Three rollers pass torque by friction, without teeth, in the first reduction of a small hand prosthesis. Each runs between a central shaft of 1.44 mm and a ring with a bore of 17.26 mm, and turns on a bronze pin of 2.96 mm whose centre lies 4.675 mm from the axis.

The shaft turns at up to 13,750 rpm and brings at most 15 mN m. Traction grease gives a friction of 0.09. The ring is elastic: stretched by 0.02 mm on its diameter, it presses each roller with 200 N.

Between the frame and the pins' plate there is 2.7 mm of axial room. We need 750 a year, and the three in a set must match.

With 200 N on each roller the set passes 3 × 200 × 0.09 × 0.72 mm = 39 N mm, over twice the 15 that arrives. That preload fixes the diameter. A free fit would be (17.26 − 1.44) / 2 = 7.91 mm; 7.92 stretches the ring by the 0.02 mm wanted. A hundredth therefore matters, and rollers are sorted to their ring.

The contact with the thin shaft is the hard spot: 200 N over about 2.1 mm of line gives some 2,400 MPa. This calls for bearing steel, turned, hardened and then ground inside and out.

The bore is 3 mm, for 0.04 mm of play on the pin. The length is 2.4 mm, which leaves 0.3 mm of axial room. Chamfers of 0.15 mm keep the edges off the tracks.

CAD program (CadQuery, mm):

```python
"""Roller."""

import cadquery as cq

ROLLER_D = 7.92
DRUM_ENDS = (-9.5, 1.9)
FRICTION_END = -6.9


def sleeve(bore, outside, start, end, chamfer=0.1):
    return (
        cq.Workplane("XY", origin=(0, 0, start))
        .circle(outside / 2)
        .circle(bore / 2)
        .extrude(end - start)
        .edges("%CIRCLE")
        .chamfer(chamfer)
    )


result = sleeve(3, ROLLER_D, DRUM_ENDS[0] + 0.15, FRICTION_END - 0.05, 0.15)
```
